Background: an angle grinder hangs between two of these on the arm of a chop stand, bolted through its side-handle holes. Distances are from the arm's clamping face.

- The arm offers a 9 mm slot in a 5 mm wall. An M8 x 25 screw with a 1.6 mm washer comes through it, so 18.4 mm stands out. The piece must slide and turn before it is tightened, then stay put by friction.
- A loose spacer, 12.4 mm high, surrounds the joint. Its floor at the clamping face has a 19.3 mm hole, and above that its bore is 22 mm.
- The grinder bolt, M10, runs crosswise 68.5 mm from the face. Its head or nut needs a flat on both sides.
- Load at that bolt: 210 N, mostly along the grinder's body.
- Heads up to 85 mm wide must pass between the two, so the inner side should stay slim.
- Yearly need: 40,000.

The shape is a finger with a round foot, die cast in A380 along its length, then drilled, tapped and powder coated, with the thread, the stub and the underside of the foot masked.

A 12.5 mm stub passes through the spacer and bears directly on the arm. No nylon lies in the clamped joint, nor any powder, which would creep as well, so the friction lasts; the arm must be bare too, on its clamping face and under the washer. Under the foot, 0.06 to 0.1 mm of powder would use up most or all of the 0.1 mm by which the stub is longer than the spacer. The M8 thread runs 21 mm deep, more than the 18.4 mm of screw, inside a boss that continues up the finger.

The finger is 8 mm thick and 26 mm wide at the root, with its width along the grinder's body, where the load acts. Just above the foot, 210 N × 51 mm on a section of 7.8 x 25 mm gives about 13 MPa. Three ribs stiffen it the other way; they stand on the outer side only and fade out before the eye, so bolt head and nut find flat metal.

The eye is drilled 10.5 mm, with 4.7 mm of metal round it at the tip.

The part in CadQuery (millimetres):

```python
"""Holder. The finger points along z, its ribs face +x. z = 0 is the underside of the foot; the arm's clamping face is at z = -12.5. raw: the casting, before it is drilled."""

from math import cos, radians, sin, tan
import cadquery as cq

CLEAR = {5: 5.3, 6: 6.6, 8: 9, 10: 10.5}
RAIL_Z = 12
STUB_D, STUB_L = 19, RAIL_Z + 0.5  # the holder's stub passes through the spacer and is clamped on the arm metal to metal
HOLDER_D, HOLDER_T, HOLDER_EYE, HOLDER_TIP, HOLDER_THREAD = 30, 8, 56, 10, 21


def drafted(radius, height, angle, edge=0):
    """A round boss along z from the origin, narrowing by the draft angle; edge rounds its far end."""
    end = radius - abs(height) * tan(radians(angle))
    boss = cq.Workplane("XZ").polyline([(0, 0), (radius, 0), (end, height), (0, height)]).close().revolve()
    return boss.faces(">Z").edges().fillet(edge) if edge else boss


raw = False

shoulder = (HOLDER_TIP * cos(radians(3)), HOLDER_EYE + HOLDER_TIP * sin(radians(3)))
root = shoulder[0] + shoulder[1] * tan(radians(3))
outline = (
    cq.Workplane("YZ")
    .moveTo(-shoulder[0], shoulder[1])
    .lineTo(-root, 0)
    .lineTo(root, 0)
    .lineTo(*shoulder)
    .threePointArc((0, HOLDER_EYE + HOLDER_TIP), (-shoulder[0], shoulder[1]))
    .close()
    .extrude(HOLDER_D, both=True)
)
holder = (
    cq.Workplane("XY")
    .rect(HOLDER_T, HOLDER_D)
    .extrude(HOLDER_EYE + HOLDER_TIP + 1, taper=1)
    .intersect(outline)
)
for y, depth in ((-9.5, 9), (0, 12), (9.5, 9)):
    rib = (
        cq.Workplane("XY")
        .moveTo(depth / 2, y)
        .rect(depth, 3.6)
        .workplane(offset=HOLDER_EYE - 12)
        .moveTo(0.5, y)
        .rect(1, 2)
        .loft(ruled=True)
    )
    holder = holder.union(rib)
for radius, height, edge in ((HOLDER_D / 2, 5, 1), (7.4, HOLDER_THREAD - STUB_L + 9, 3), (STUB_D / 2 + 0.2, -STUB_L, 0)):
    holder = holder.union(drafted(radius, height, 1.5, edge))
if not raw:
    holder = holder.faces("<Z").workplane().cboreHole(2 * 3.4, 2 * 4, HOLDER_THREAD, HOLDER_THREAD + 4)
    # for the bolt in the grinder's side-handle hole: M10 as it is, M8 and M6 in a bush; the bolt's nut locks it at any depth
    holder = holder.cut(
        cq.Workplane("YZ").center(0, HOLDER_EYE).circle(CLEAR[10] / 2).extrude(HOLDER_D / 2, both=True)
    )

result = holder
```
